This gear sits on the servo motor that turns a robot's base. It drives a spur wheel of module 2 with 105 teeth, at a centre distance of 135 mm.

Distances are from the motor's flange, along the shaft:
- The shaft is 35 mm in diameter and ends at 79 mm. Its key is 10 mm wide, stands 3 mm proud, and runs from 11 to 77 mm.
- The wheel's teeth lie from 110 to 132 mm.
- The gear goes in with the motor, through an 84 mm bore.

Peak torque is 70 N m in both directions, and speed reaches 3,700 rpm, in grease. The gear must not creep along the shaft. The shaft may be spot-drilled. 40 a year.

The wheel begins 31 mm beyond the shaft's end, so the gear has to reach out to it. That gives a long hub, 50 mm in diameter and 76 mm long, with the teeth at its far end. It grips the last 47 mm of the shaft.

The centre distance fixes 30 teeth. The tip circle of 64 mm passes the 84 mm bore. The face is 26 mm, 2 mm wider than the wheel on each side, so a small error in position costs no contact.

Peak tooth force is 70 / 0.03 = 2.3 kN, about 150 MPa at the root. Reversing load at this speed calls for hard flanks: 16MnCr5, hobbed and case-hardened. The key bears about 30 MPa, and the hub keeps 4 mm of wall over its keyway.

An M6 set screw, 8 mm from the hub's end, enters a dimple in the shaft and fixes the gear lengthwise.

The model, in CadQuery:

```python
"""S pinion. z = 0 is its toothed end, 134 mm from the motor's flange; z runs toward the motor."""

import math
import cadquery as cq


def polar(r, angle):
    return (r * math.cos(math.radians(angle)), r * math.sin(math.radians(angle)))


m, z, face = 2, 30, 26  # module, teeth, face width
bore = 35
key = (10, 3)  # width, height over the bore
hub = (50, 76)  # diameter, length
screw = 6  # the set screw in the hub
screw_z = face + hub[1] - 8
BACKLASH = 0.12


def gear_outline(m, z):
    """Involute teeth of 20 degrees with rounded roots; a tooth is centred on +x."""
    r, angle = m * z / 2, math.radians(20)
    base, root, tip = r * math.cos(angle), r - 1.25 * m, r + m

    def involute(radius):
        a = math.acos(min(1, base / radius))
        return math.tan(a) - a

    def half(radius):
        return math.degrees((math.pi * m - 2 * BACKLASH) / (4 * r) + involute(r) - involute(radius))

    start = max(base, root + 0.38 * m)
    middle_r = (start + tip) / 2
    outline = cq.Workplane("XY").moveTo(*polar(start, -half(start)))
    for k in range(z):
        middle = 360 / z * k
        outline = (
            outline
            .threePointArc(polar(middle_r, middle - half(middle_r)), polar(tip, middle - half(tip)))
            .lineTo(*polar(tip, middle + half(tip)))
            .threePointArc(polar(middle_r, middle + half(middle_r)), polar(start, middle + half(start)))
            .threePointArc(polar(root, middle + 180 / z), polar(start, middle + 360 / z - half(start)))
        )
    return outline.close()


gear_length = face + hub[1]
key_top = bore / 2 + key[1] + 0.3

teeth = gear_outline(m, z).extrude(face)
hub_body = cq.Workplane("XY", origin=(0, 0, face)).circle(hub[0] / 2).extrude(hub[1])
shaft_hole = cq.Workplane("XY").circle(bore / 2).extrude(gear_length)
screw_hole = cq.Workplane("XZ", origin=(0, 0, screw_z)).circle(screw / 2).extrude(-hub[0])
keyway = cq.Workplane("XY").box(key_top, key[0], gear_length, centered=(False, True, False))

result = teeth.union(hub_body).cut(shaft_hole).cut(screw_hole).cut(keyway)
```
